- What it does: front left leg of a toy tarantula. It looks thick, jointed and furry, and twitches upward by at least 12 mm at the foot.
- Datum: the cam shaft's axis at floor level; "out" runs along the leg.
- Pivot: open seats 3.8 mm wide, 36 out and 19.1 up, in two 1.4 mm ribs 8.6 apart. The upper shell shuts them at 21 up.
- Drive: the cam gear's flat underside, 31.4 up, with a ramp that comes down 3.5 mm once a turn, 14 out, at 115 rpm. Nothing pulls the leg back.
- In the way: a wheel well 19.3 in radius and 23 high; a cover's skirt 19 in radius, from 31.8 upward.
- The shells' rim, 44 out, has a slot 8.8 wide with its floor 15 up.
- A child pulls or pushes the foot with 15 N, also while the cam holds it up.
- Foot at most 145 out, clear of the floor; knee below 50.
- 100,000 a year.

One ABS moulding does it all: limb, pivot and lever. The limb is a channel with 1.8 mm walls, open underneath, so the mould needs no side cores and the leg stays light. The flock goes on afterwards.

The lever's nose bears 21.8 mm inside the pivot, where 3.5 mm of ramp turns the leg 9 degrees. The foot, 92 mm outside, rises 14 mm. The lever runs in high between well and skirt, then drops to the pivot.

It is a leaf 1.4 mm thick, because a raised leg pushed down has to bend something; the leaf gives nearly 4 mm, down to the slot's floor, and springs back. It widens from 3.6 to 7.4 mm toward the root.

Through the rim the neck is 8 x 8 mm, grooved from below to even out the wall. Its bending stress is 15 N x 84 mm / 60 mm³ = 21 MPa, about half of ABS's yield.

CAD program (CadQuery, mm):

```python
"""Left leg 1."""

import math
import cadquery as cq

PIVOT_R, PIVOT_Z = 36, 19.1  # leg pivots
STATIONS = [(52, 0, PIVOT_Z, 14), (60, 3, 30, 15), (70, 7, 33, 16), (80, 9, 26, 17), (92, 11, 15, 15), (104, 14, 9, 16), (117, 17, 7, 14), (128, 17, 7, 14)]
LIMB_WALL, LIMB_DRAFT = 1.8, 1.2  # a limb is a channel, open underneath
ROOT_FLAT, ROOT_SOLID = 0.76, 2.4  # its root is flat, so much of its radius from the first station, and its hollow starts so much further out, which leaves the root about 2.5 thick
LIP, LIP_R = 0.72, 3  # its rounded lips reach so much of its radius below its middle
LEAD = 0.3  # lead-in chamfers
NECK_W, NECK_T, NECK_EDGE, NECK_GROOVE = 8, 8, 1, (2.6, 4.5)  # a channel from the pivot to the leg's root; its groove's width and depth
LEVER_T, LEVER_W, LEVER_TAPER, LEVER_BEND_R = 1.4, (3.6, 7.4), 23, 3  # its width at nose and root, and the radius from which it widens
LEVER_ROOT_R = 2.5  # its back runs into the neck with this radius
TRUNNION_D, TRUNNION_L = 3.6, NECK_W + 4.4
NOSE_D, NOSE_R, CAM_Z = 3.2, 14.2, 31.4  # the lever's nose bears on the underside of the cam gear
NOSE_Z = CAM_Z - NOSE_D / 2 - 0.02
CRANK = (29, 33.6)  # the lever climbs over the wheel well between these radii


def tan(degrees):
    return math.tan(math.radians(degrees))


def distances(points):
    """The way along the points, from the first to each of them."""
    run = [0]
    for a, b in zip(points, points[1:]):
        run.append(run[-1] + math.dist(a, b))
    return run


def step_at(run, s):
    """The number of the step in which the distance s lies."""
    return min(sum(r <= s for r in run), len(run) - 1) - 1


def arch(x, y, half, mid, high, fullness, slope):
    """Half of an oval across X, from one end of its widest line to the other; it leans in by slope, for draft."""
    lean = min(slope * abs(high), 0.6 * half)
    turns = [k * math.pi / 200 for k in range(201)]
    rise = [abs(math.sin(t)) ** (2 / fullness) if 0 < k < 200 else 0 for k, t in enumerate(turns)]
    fine = [(x, y + (half - lean * r) * math.copysign(abs(math.cos(t)) ** (2 / fullness), math.cos(t)), mid + high * r) for t, r in zip(turns, rise)]
    run = distances(fine)
    points = [cq.Vector(*fine[0])]
    for k in range(1, 12):
        s = run[-1] * k / 12
        i = step_at(run, s)
        t = (s - run[i]) / (run[i + 1] - run[i])
        points.append(cq.Vector(*[a + (b - a) * t for a, b in zip(fine[i], fine[i + 1])]))
    points.append(cq.Vector(*fine[-1]))
    ways = [cq.Vector(0, -lean, way * high).normalized() * (run[-1] / 12) for way in (1, -1)]
    return cq.Edge.makeSpline(points, tangents=ways, parameters=list(range(13)), scale=False)


def eased(rows, count):
    """Rows at even steps, on curves that pass through the given ones and never overshoot them."""
    steps = [math.dist(a, b) for a, b in zip(rows, rows[1:])]
    rates = [[(v - u) / h for u, v in zip(a, b)] for a, b, h in zip(rows, rows[1:], steps)]
    slopes = [rates[0], *([2 * p * q / (p + q) if p * q > 0 else 0 for p, q in zip(a, b)] for a, b in zip(rates, rates[1:])), rates[-1]]
    run, out = distances(rows), []
    for i in range(count):
        s = run[-1] * i / (count - 1)
        k = step_at(run, s)
        t, h = (s - run[k]) / steps[k], steps[k]
        out.append(tuple((1 + 2 * t) * (1 - t) ** 2 * a + t * (1 - t) ** 2 * h * p + t * t * (3 - 2 * t) * b + t * t * (t - 1) * h * q
                         for a, b, p, q in zip(rows[k], rows[k + 1], slopes[k], slopes[k + 1])))
    return out


def leans(rows, draft):
    """The draft of each row (x, half width, ...): more where the outline runs in toward an end."""
    neighbours = [(rows[max(k - 1, 0)], rows[min(k + 1, len(rows) - 1)]) for k in range(len(rows))]
    return [tan(draft) * min(math.hypot(1, (b[1] - a[1]) / (b[0] - a[0])), 4) for a, b in neighbours]


def limb_rows(stations, inset=0):
    """Upright sections (x, half width, y, middle, top, bottom) of a limb that is round about its stations."""
    balls = [(x, y, z, d / 2) for x, y, z, d in eased(stations, 240)]
    cores = [(max(x, balls[0][0] + ROOT_SOLID) if inset else x, y, z, r - inset) for x, y, z, r in balls]
    first = min(x - (0.985 if inset else ROOT_FLAT) * r for x, y, z, r in cores)
    last = max(x + 0.985 * r for x, y, z, r in cores)
    rows = []
    for k in range(161):
        at = first + (last - first) * (1 - math.cos(math.pi * k / 160)) / 2
        outer, inner = ([(math.sqrt(r ** 2 - (at - x) ** 2), y, z, r) for x, y, z, r in row if abs(at - x) < r] for row in (balls, cores))
        y, mid = (sum(cut[i] * cut[0] ** 6 for cut in outer) / sum(cut[0] ** 6 for cut in outer) for i in (1, 2))
        top = max(z + w for w, _, z, _ in inner)
        half = max(w for w, *_ in inner)
        rows.append((at, half, y, min(mid, top - half), top, min(z - LIP * math.sqrt(w * r) for w, _, z, r in outer)))
    return eased(rows, 56)


def lip_line(mid, bottom):
    """Height of a limb's widest line, below which its lips are rounded."""
    return bottom + min(0.6 * (mid - bottom), LIP_R)


def limb_section(x, half, y, mid, top, lean, foot, lip=0):
    """An arch on two drafted sides that run down to foot; it is closed by rounded lips, or by a line."""
    flare = half + lean * (mid - foot)
    sides = [cq.Edge.makeLine(cq.Vector(x, y + hand * half, mid), cq.Vector(x, y + hand * flare, foot)) for hand in (-1, 1)]
    if lip:
        under = arch(x, y, flare, foot, -lip, 3.5, lean)
    else:
        under = cq.Edge.makeLine(cq.Vector(x, y - flare, foot), cq.Vector(x, y + flare, foot))
    return cq.Wire.assembleEdges([arch(x, y, half, mid, top - mid, 2.1, lean), sides[0], under, sides[1]])


def limb_skin(stations):
    rows = limb_rows(stations)
    return cq.Solid.makeLoft([limb_section(x, half, y, mid, top, lean, lip_line(mid, bottom), lip_line(mid, bottom) - bottom)
                              for (x, half, y, mid, top, bottom), lean in zip(rows, leans(rows, LIMB_DRAFT))])


def limb_channel(stations):
    """The hollow of a limb, open downward."""
    rows = limb_rows(stations, LIMB_WALL)
    return cq.Solid.makeLoft([limb_section(x, half, y, mid, top, lean, bottom - 5)
                              for (x, half, y, mid, top, bottom), lean in zip(rows, leans(rows, LIMB_DRAFT))])


NECK_Z = (PIVOT_Z - NECK_T / 2, PIVOT_Z + NECK_T / 2)
RIM_R = 39.5  # the slots in the shells' rims reach from this radius
NECK_SLOPE = [(RIM_R + 4, NECK_Z[1] + 1), (CRANK[1] + 0.6, PIVOT_Z + 2)]  # the neck's back falls toward the lever


def on_neck(x):
    (x0, z0), (x1, z1) = NECK_SLOPE
    return x, z0 + (z1 - z0) * (x - x0) / (x1 - x0)


def leg_lever():
    """The leaf that reaches in under the cam gear, with the round nose that follows the cam, and the heel by which it blends into the neck."""
    tip, root = (width / 2 for width in LEVER_W)
    high = NOSE_Z - LEVER_T / 2
    fall = math.atan2(high - PIVOT_Z, CRANK[1] - CRANK[0])
    bend = LEVER_BEND_R * math.tan(fall / 2)  # from the corner to the ends of its arc
    heel = (
        cq.Workplane("XZ")
        .polyline([(CRANK[1], PIVOT_Z), (PIVOT_R, PIVOT_Z), on_neck(PIVOT_R), on_neck(CRANK[1] - LEVER_T / 2)])
        .close()
        .extrude(root, both=True)
    )
    x, z = on_neck(CRANK[1])
    leaf = (
        cq.Workplane("XZ")
        .moveTo(0, high)
        .lineTo(CRANK[0] - bend, high)
        .tangentArcPoint((CRANK[0] + bend * math.cos(fall), high - bend * math.sin(fall)), relative=False)
        .lineTo(CRANK[1], PIVOT_Z)
        .offset2D(LEVER_T / 2)
        .extrude(root, both=True)
        .union(heel)
        .edges("|Y")
        .edges(cq.selectors.NearestToPointSelector((x, 0, z)))
        .fillet(LEVER_ROOT_R)
    )
    side = [(NOSE_R, tip), (LEVER_TAPER, tip), (CRANK[1], root), (PIVOT_R, root)]
    outline = (
        cq.Workplane("XY")
        .polyline(side + [(x, -y) for x, y in side[::-1]])
        .threePointArc((NOSE_R - tip, 0), (NOSE_R, tip))
        .close()
        .extrude(CAM_Z)
    )
    nose = cq.Workplane("XY", origin=(NOSE_R, 0, NOSE_Z)).sphere(NOSE_D / 2, angle1=0)
    return leaf.intersect(outline).union(nose)


def leg_root(stations):
    """Lever, trunnions, and the deep neck that carries the leg through the shells' rims."""
    (low, high), half, end = NECK_Z, NECK_W / 2, stations[0][0]
    lean, nose = NECK_T / 2 * tan(LIMB_DRAFT), CRANK[1] - 0.5
    side = (
        cq.Workplane("XZ")
        .polyline([(nose + 0.1, PIVOT_Z + 0.6), (nose + 1.2, low - 1), (end + 1, low - 1), (end + 1, high + 1), *NECK_SLOPE])
        .close()
        .extrude(NECK_W, both=True)
    )
    trunnions = (
        cq.Workplane("XZ")
        .center(PIVOT_R, PIVOT_Z)
        .circle(TRUNNION_D / 2 - 0.02)
        .extrude(TRUNNION_L / 2, both=True)
        .faces("<Y or >Y")
        .chamfer(LEAD)
    )
    return (
        cq.Workplane("YZ", origin=(nose, 0, 0))
        .polyline([(half, PIVOT_Z), (half - lean, high), (lean - half, high), (-half, PIVOT_Z), (lean - half, low), (half - lean, low)])
        .close()
        .extrude(end - nose)
        .edges("|X")
        .edges("<Z or >Z")
        .fillet(NECK_EDGE)
        .intersect(side)
        .union(trunnions)
        .union(leg_lever())
    )


def neck_groove(stations):
    """It cores the neck out from below, and runs on into the leg's channel."""
    width, depth = NECK_GROOVE
    start, end = PIVOT_R + 0.5, stations[0][0] + 1
    grow = (depth + 3) * tan(LIMB_DRAFT)
    mouth = cq.Sketch().rect(end - start + 2 * grow, width + 2 * grow).vertices().fillet(1 + grow).reset()
    return (
        cq.Workplane("XY", origin=((start + end) / 2, 0, NECK_Z[0] - 3))
        .placeSketch(mouth)
        .extrude(depth + 3, taper=LIMB_DRAFT)
    )


result = (
    cq.Workplane(obj=limb_skin(STATIONS))
    .union(leg_root(STATIONS))
    .cut(cq.Workplane(obj=limb_channel(STATIONS)))
    .cut(neck_groove(STATIONS))
)
```
